A lid over the battery bay of a garden robot, opened by hand to swap the pack. Datum: middle of the hinge axis, y rearward, z up.
- Hinge block: 62 mm wide, with a slot 5.8 mm wide in each end, from x ±25.6 outward. The lid opens 121° and stays open.
- Bay rim: 130 × 106 mm outside, centred at y 63.5, top at z −5.5. A foam frame, 3 mm thick, is stuck to the lid and squeezed to 2 mm on that rim.
- Deck ahead of the hinge: z −7.4 at y −5, falling 3° forward. The open lid's front edge rests on it.
- Battery top: z 3.5, from y 25 to 72.
- A latch rocker, 60 × 20 mm, comes up through the lid at y 130.5; its 4 mm pivot pin lies at y 144.5, z 9. Its carrier is fixed from below by two 2.9 mm screws at (±24, 145.5), seat at z 1.7.
- Sun, rain and hosing. 100,000 a year.

Foam alone shouldn't face the hose, so the lid is a cap, not a plate: its sides and rear reach 11 mm below the bay's rim, and the jet meets them first. Behind them a rib follows the rim and presses the foam. The front edge can't reach down like this: it has to swing over the deck, so it ends 1 mm above the rim with 3 mm open below it, and alone it would let a jet along the deck reach the foam on either side of the hinge block. So a lip runs there from each cheek to the lid's side, at y 5 to 6.5 and down to z −8, which is 1 mm below the line of the deck. It is 1.4 mm thick at its root and 1.1 mm at its tip, and swings clear of the rim by over 1 mm. It also clears the rim by 0.9 mm at assembly, when the lid is lowered 3 mm behind its place to pass the latch's catch. ASA keeps its colour and toughness in the sun, and a 2.4 mm wall with a crowned top is stiff enough for a part that is only handled.

The pivots are moulded on: two 5.6 mm pins that point inward from 3 mm cheeks into the block's slots. This saves a hinge pin at assembly. The cheeks run back into the foam's rib, so a push against the open stop goes into the rib and not into the thin roof.

At the rear are the rocker's opening, with at least 1 mm of play, two screw bosses for the carrier, and two short ribs that keep the pivot pin down in its cradle. The mould parts along the lower edge and climbs to the pins' axis at the hinge, so the pins need no slides.

The part in build123d (millimetres):

```python
"""Hatch, in the robot's coordinates: the middle of the hinge axis lies at (0, -101.5, 190.5), y rearward, z up."""

import functools
import math
from build123d import *

HATCH_WALL = 2.4
SMALL = 2.9
SIDES = (-1, 1)  # right, left
RIB_ROOT = 0.8  # radius at the foot of ribs and bosses; where two walls meet it is half the wall


def mirrored(left):
    """A whole outline from its left half."""
    return [*left, *((-x, *rest) for x, *rest in reversed(left))]


def rect(x, y, w, h, r=0):
    return [(x + i * w / 2, y + j * h / 2, r) for i, j in ((-1, -1), (1, -1), (1, 1), (-1, 1))]


def tan(angle):
    return math.tan(math.radians(angle))


BAY = (0, -38, 125, 101, 6)
BAY_TOP = 185
HATCH, HATCH_Z, PLATE_Z = (0, -31, 144, 152, 6), 174, 205
HATCH_CROSS = mirrored([(38, 198.5, 150), (80, 193, 0), (80, 160, 0)])
HINGE = (-101.5, 190.5)
HINGE_HALF = 31
HINGE_PIN = 5.6
LATCH = (0, 29, 60, 20, 9)
LATCH_PIVOT = (43, 199.5)
KEEPER_TOP = 192.2
KEEPER_SCREWS = [(-24, 44), (24, 44)]
SIDE, FRONT = Plane.YZ, Plane.XZ
CUT, KEEP, PRIVATE = Mode.SUBTRACT, Mode.INTERSECT, Mode.PRIVATE


def outline(corners, inset=0.0, least=0.4):
    """A sketch through corners (u, v, radius), drawn in by inset; no radius shrinks below least."""
    points = [Vector(c[0], c[1]) for c in corners]
    way = math.copysign(1, sum(a.cross(b).Z for a, b in zip(points, points[1:] + points[:1])))
    bends = []
    for k, point in enumerate(points):
        a, b = (point - points[k - 1]).normalized(), (points[(k + 1) % len(points)] - point).normalized()
        turn = math.atan2(a.cross(b).Z, a.dot(b))
        point += (Vector(-a.Y, a.X) + Vector(-b.Y, b.X)) * (way * inset / (1 + a.dot(b)))
        if r := corners[k][2] if len(corners[k]) > 2 else 0:
            r = max(r - inset * way * math.copysign(1, turn), least)
            run = r * abs(math.tan(turn / 2))
            bends.append((point - a * run, point + (b - a).normalized() * r * (1 / math.cos(turn / 2) - 1), point + b * run))
        else:
            bends.append((point,))
    edges = []
    for bend, following in zip(bends, bends[1:] + bends[:1]):
        if len(bend) > 1:
            edges.append(Edge.make_three_point_arc(*bend))
        edges.append(Edge.make_line(bend[-1], following[0]))
    return Face(Wire(edges))


def pad(corners, z0, z1, draft=1.0, inset=0.0, on=Plane.XY, mode=Mode.ADD, top=None, least=0.4):
    """The outline at z0, drawn to z1 and narrowing by the draft, or lofted to the outline top."""
    start = on.offset(z0).location * outline(corners, inset, least)
    if not draft and not top:
        return extrude(start, z1 - z0, dir=on.z_dir, mode=mode)
    return loft([start, on.offset(z1).location * outline(top or corners, inset + abs(z1 - z0) * tan(draft), least)], ruled=True, mode=mode)


def across(corners, on=SIDE, start=-260, end=260, inset=0.0, mode=Mode.ADD):
    """A section drawn straight along the plane's normal: across the robot on SIDE, lengthways on FRONT."""
    return pad(corners, start, end, 0, inset, on, mode)


def ring(corners, z0, z1, outer, inner, draft=1.0, on=Plane.XY, mode=Mode.ADD):
    """A wall along an outline between two insets, thinning toward z1."""
    with BuildPart(mode=PRIVATE) as wall:
        pad(corners, z0, z1, draft, outer, on)
        pad(corners, z0, z1, -draft, inner, on, CUT)
    add(wall.part, mode=mode)


def repeat(shape, places, on=Plane.XY, mode=Mode.ADD):
    add([(on.location * (p if isinstance(p, Location) else Pos(*p))) * shape for p in places], mode=mode)


def turned(profile, places=((0, 0),), on=Plane.XY, mode=Mode.ADD, inset=0.0, arc=360):
    """A profile (r, z, radius) revolved about the plane's normal at each place."""
    profile = [(r if r else -inset, *rest) for r, *rest in profile]
    repeat(revolve(Plane.XZ.location * outline(profile, inset), Axis.Z, arc, mode=PRIVATE), places, on, mode)


def cone(d, z0, z1, places=((0, 0),), draft=1.0, on=Plane.XY, mode=Mode.ADD):
    """A round post of diameter d at z0, narrowing toward z1."""
    turned([(0, z0), (d / 2, z0), (d / 2 - abs(z1 - z0) * tan(draft), z1), (0, z1)], places, on, mode)


def pilots(screw, mouth, floor, places, on=Plane.XY, mode=CUT):
    """Cored holes of 0.8 d with a lead-in, for thread-forming screws."""
    way, r = math.copysign(1, floor - mouth), 0.4 * screw
    turned([(0, mouth), (r + 0.4, mouth), (r, mouth + 0.5 * way), (r - min(abs(floor - mouth) * tan(0.6), 0.07 * screw), floor), (0, floor)], places, on, mode)


def corner_edges(edges, part, way=-1):
    """Those edges at which the part's faces meet in an inside corner, or with way 1 in an outside one."""
    beside = {edge: [] for edge in edges}
    for face in part.faces():
        for edge in face.edges():
            if edge in beside:
                beside[edge].append((face.normal_at(edge @ 0.5), edge % 0.5))
    return ShapeList(edge for edge, two in beside.items() if len(two) == 2 and way * two[0][0].cross(two[1][0]).dot(two[0][1]) > 0.3)


def at_level(edges, z):
    return ShapeList(edge for edge in edges if all(abs((edge @ t).Z - z) < 0.01 for t in (0, 0.5, 1)))


def round_in(builder, radius, z=None):
    """Rounds the inside corners that the last feature made, or all those on the level z."""
    fillet(corner_edges(builder.edges(Select.NEW) if z is None else at_level(builder.edges(), z), builder.part), radius)


def round_out(builder, radius, above=-math.inf):
    """Rounds the outside corners above a level; on a room, they are the inside corners of the wall round it."""
    fillet([e for e in corner_edges(builder.edges(), builder.part, 1) if e.center().Z > above], radius)


def round_root(room, radius=RIB_ROOT):
    """Rounds the root of the rib or boss that was last taken out of a room."""
    fillet(corner_edges(room.edges(Select.NEW), room.part, 1), radius)


def ribs(length, thick, z0, z1, places, on=Plane.XY, mode=Mode.ADD):
    """Ribs along x that thin toward z1; a place may turn them."""
    repeat(pad(rect(0, 0, length, thick), z0, z1, 0.6, mode=PRIVATE), places, on, mode)


def spot(x, y, angle=0):
    return Location((x, y, 0), (0, 0, angle))


@functools.cache
def hatch_body(t=0.0):
    """The hatch's outside, or the room t within it; the inside corners of its wall are rounded."""
    room = t == HATCH_WALL
    tail, plate = (rect(0, 30, 90, 48, 10), HATCH_Z - t, 197 - t, 5, t), (rect(0, -14, 86, 130, 15), 194.5, PLATE_Z - t, 20, t)
    with BuildPart() as body:
        across(HATCH_CROSS, FRONT, -60, 120, t)
        if not t:
            pad(*plate)
            round_in(body, HATCH_WALL / 2)
        pad(rect(*HATCH), HATCH_Z - t, PLATE_Z + 1, 4, t, mode=KEEP)
        for side in SIDES:
            pad(rect(side * 74, -33, 26, 80, 4), 190.5 - t, 200, -25, -t, mode=CUT)
        if room:
            round_out(body, t / 2, HATCH_Z)
        elif not t:
            fillet(corner_edges(body.edges(), body.part), HATCH_WALL / 2)
        for sizes in (tail, plate):
            with BuildPart() as step:
                pad(*sizes)
                if room:
                    round_out(step, t / 2, sizes[1] + 1)
    return body.part


def hatch_cuts():
    """Open downward: the front edge over the deck, and the hinge's notch."""
    return [across([(-135, 165), (-78, 165), (-78, HATCH_Z), (-98, 186), (-135, 186)], mode=PRIVATE), pad(rect(0, -104, 2 * HINGE_HALF + 0.8, 20), 165, 200, 0, mode=PRIVATE)]


y, z = HINGE
with BuildPart() as inside:
    # the cheeks that carry the pivots run back to the seal's rib
    ribs(15.4, 3, 200, BAY_TOP + 2, [spot(s * (HINGE_HALF + 1.8), y + 3, 90) for s in SIDES])
    ribs(4, 3, PLATE_Z - 1, LATCH_PIVOT[1] + 2.15, [spot(12.5 * s, LATCH_PIVOT[0], 90) for s in SIDES])
    cone(6, KEEPER_TOP, 204, KEEPER_SCREWS, -0.6)
    pilots(SMALL, KEEPER_TOP, 204, KEEPER_SCREWS)
    add(hatch_body(HATCH_WALL / 2), mode=KEEP)
with BuildPart() as room:
    add(hatch_body(HATCH_WALL))
    ring(rect(*BAY), 204, BAY_TOP + 2, -2.9, 0, 0.6, mode=CUT)
    round_root(room)
with BuildPart() as lips:
    # from the cheeks to the sides, they keep a jet along the deck off the foam
    ribs(40, 1.5, 200, BAY_TOP - 2.5, [spot(s * (HINGE_HALF + 20.6), y + 5.75) for s in SIDES])
    add(hatch_body(HATCH_WALL / 2), mode=KEEP)
with BuildPart() as hatch:
    add(hatch_body())
    add(room.part, mode=CUT)
    add(inside.part)
    add(hatch_cuts(), mode=CUT)
    add(lips.part)  # they reach below the front edge, so they come after its cut
    pad(rect(*LATCH), PLATE_Z - 4, PLATE_Z + 1, -3, -0.7, mode=CUT)
    for side in SIDES:
        cone(HINGE_PIN, side * (HINGE_HALF + 2), side * (HINGE_HALF - 5), [HINGE], 0, SIDE)

result = hatch.part
```
